Structural plate inside a centrifuge lid. Datum: its upper face, below the machine's middle line; x to the user's left, y to the rear, z down.

Above it lies a plastic cover, 276 wide inside, from y −168 to 160; its ribs are glued to the plate, and it is fixed with 2.9 screws at (±102, 131). Two hinges bolt on from below with M4 screws at x ±68.5 and ±96.5, y 150.2. The lock's striker takes M4 screws at (−54, −131) and (−20, −131). The nuts can't be reached once the cover is on. Sight and air need a 52 mm hole at (0, −7).

A rubber seal, up to radius 134.5 about (0, 20), presses on the underside near radius 121 with 55 N. The deck is at z 15.5. If the rotor breaks, fragments may climb outward past the seal and must be stopped. Pulling on the locked lid puts 370 N on the striker. Yearly need: 2,000.

Fragments and a 370 N pull ask for steel; 1.5 mm S235 keeps the lid light enough for its hinges. At 2,000 a year it is laser cut and folded, then powder coated against spills.

The sides and the front turn down 11 mm. These flanges pass outside the seal, close most of the gap to the deck and stiffen the sheet; 4.5 mm remains to the deck. At the sides they stand 0.6 to 0.7 mm clear of the cover, which narrows slightly toward the top. The rear edge stays flat for the hinges, so a burst test has to watch that side. Square reliefs free the bends at the front corners.

Hinge and striker holes are 5.4 mm, for M4 clinch nuts pressed in from above, so the screws can be driven from below with the cover on. The cover's own screws pass 3.4 mm holes. The area under the seal has no holes, so the lip runs on smooth sheet. How far the plate bends under the striker has to be tested.

CAD program (OpenSCAD, mm):

```openscad
// Lid plate.

$fn = 96;
eps = 0.01;

WALL = 3;
DRAFT = 1.3;
LEAN = tan(DRAFT);
INSIDE_R = WALL / 2;  // the mouldings' inside corners
Y_REAR = 163;
Z_BASE = 20;
X_SLOT = 37;
Y_LOCK = -131;
LID_HALF = 141;
LID_FRONT = -171;
PLATE_T = 1.5;
PLATE_GAP = 0.8;
PLATE_RIM = 11;
Y_GLASS = -7;
PLATE_HOLE_D = 52;
LID_SCREWS = [for (x = [-102, 102]) [x, 131]];
STRIKER_PITCH = 34;
STRIKER_SCREWS = [for (s = [-1, 1]) [X_SLOT + s * STRIKER_PITCH / 2, Y_LOCK]];
HINGE_PITCH = 165;
Z_HINGE = 231;
HINGE_OUT = 8;
Y_HINGE = Y_REAR - (Z_HINGE - Z_BASE) * LEAN + HINGE_OUT;
HINGES = [for (s = [-1, 1]) [s * HINGE_PITCH / 2, Y_HINGE]];
LID_LEAF_HOLES = [for (x = [-14, 14]) [x, -16]];
LEAF_SCREWS = [for (hinge = HINGES, hole = LID_LEAF_HOLES) hinge + hole];

// A flange of sheet t, bent toward +z, which is down in the machine, at inside radius t; at is the middle of the flat's edge, on its upper face.
// It faces +x, turned by angle about z.
module flange(at, angle, width, length, t) {
    step = 90 / 24;
    translate(at)
        rotate([0, 0, angle])
            rotate([90, 0, 0])
                linear_extrude(width, center = true)
                    polygon(concat(
                        [[-eps, t], [-eps, 0]],
                        [for (i = [0:24]) 2 * t * [sin(i * step), 1 - cos(i * step)]],
                        [[2 * t, 2 * t + length], [t, 2 * t + length]],
                        [for (i = [24:-1:0]) t * [sin(i * step), 2 - cos(i * step)]]
                    ));
}

module holes(spots, d) {
    for (at = spots)
        translate([-at.x, at.y])
            circle(d = d);
}

// Its flanges reach down round the seal and stop fragments that climb past it
bend = 2 * PLATE_T;
half = LID_HALF - WALL - PLATE_GAP - bend;
front = LID_FRONT + WALL + 1.5 + PLATE_GAP + bend;
rear = Y_REAR - WALL - INSIDE_R;

module plate() {
    linear_extrude(PLATE_T)
        difference() {
            translate([-half, front])
                square([2 * half, rear - front]);
            for (x = [-half, half])
                translate([x, front])
                    square(bend, center = true);  // corner reliefs
            holes([[0, Y_GLASS]], PLATE_HOLE_D);
            holes(concat(LEAF_SCREWS, STRIKER_SCREWS), 5.4);
            holes(LID_SCREWS, 3.4);
        }
    for (s = [-1, 1])
        flange([s * half, (front + PLATE_T + rear) / 2, 0], s > 0 ? 0 : 180,
               rear - front - PLATE_T, PLATE_RIM - bend, PLATE_T);
    flange([0, front, 0], -90, 2 * half - bend, PLATE_RIM - bend, PLATE_T);
}

plate();
```
